The receiving tube of our crystal puller hangs on an arm that swings round a vertical shaft of 100 mm. Three equal hubs join the arm to the shaft, with their undersides at 0, 1,335 and 2,750 mm. Design the hub.

Each holds a pressed-in bronze bush, 120.06 mm outside and 110 mm long, which needs grease at mid-height. The arm's spine is a square tube of 150 mm with corners of 16 mm radius; its near face, which carries the hubs, is 125 mm from the shaft's axis.

Under the lowest hub lies a thrust bearing, whose washer is 102 mm inside and 135 mm outside.

Arm, tube and ingot weigh about 2.3 t, all of it on the lowest hub. They also tilt with 25 kN m, which the outer two hubs take as a pair. The swing is slow, 5° a second, through 90°. Indoor air. At 200 machines a year we need 600 hubs.

The three bores must lie on one line, or the bushes would bind on the shaft. Welding would pull finished bores out of line, so the hubs are flame-cut from S355 plate, welded to the spine and only then bored together, to 119.98 mm for the press fit. In the same setting the lowest hub's underside is faced square to the bores, because the thrust washer bears on it. That hub's blank needs about 3 mm more height for this.

The hub is 110 mm high, the bush's full length. Round the bore its radius is 90 mm, which leaves 30 mm of wall and reaches past the thrust washer. The hub itself meets only the washer's outer 7.5 mm, so the lowest bush must be pressed in flush with the underside to carry the rest. Toward the spine it narrows to 115 mm, because the tube's face is flat for only 118 mm between its corners.

The lowest hub is loaded most. The weight of 23 kN acts 125 mm from the weld, 2.9 kN m, which is about 12 MPa on a section 115 mm wide and 110 mm high. The tilting adds 25 / 2.75 = 9.1 kN of pull or push, under 1 MPa.

A 5 mm hole at mid-height leads grease to the bush. It opens on the side away from the spine.

The part in CadQuery (millimetres):

```python
"""Thrust hub."""

from math import sqrt
import cadquery as cq

PRESS = 0.04  # half of it is taken off the bore; the bush is 0.06 over 120

BUSH_D = 120
HUB_H = 110
BUSH_SEAT = BUSH_D - PRESS / 2
HUB_R = 90
SPINE_U = 125  # from the shaft to the spine


def grease_way(body, r):
    """Takes a grease nipple on the -x side of a bush's housing."""
    side = cq.Workplane("YZ", origin=(-r, 0, HUB_H / 2))
    return body.cut(side.circle(6 / 2).extrude(12)).cut(side.circle(5 / 2).extrude(r))


def hub_blank():
    # The flanks are tangent to the hub and to a circle of radius 55 at the spine
    nx = (HUB_R - 55) / SPINE_U
    ny = sqrt(1 - nx**2)
    spine_v = 55 / ny  # half width at the spine
    body = (
        cq.Workplane("XY")
        .moveTo(SPINE_U, -spine_v)
        .lineTo(SPINE_U, spine_v)
        .lineTo(HUB_R * nx, HUB_R * ny)
        .threePointArc((-HUB_R, 0), (HUB_R * nx, -HUB_R * ny))
        .close()
        .extrude(HUB_H)
    )
    return grease_way(body, HUB_R)


result = hub_blank().cut(cq.Workplane("XY").circle(BUSH_SEAT / 2).extrude(HUB_H))
```
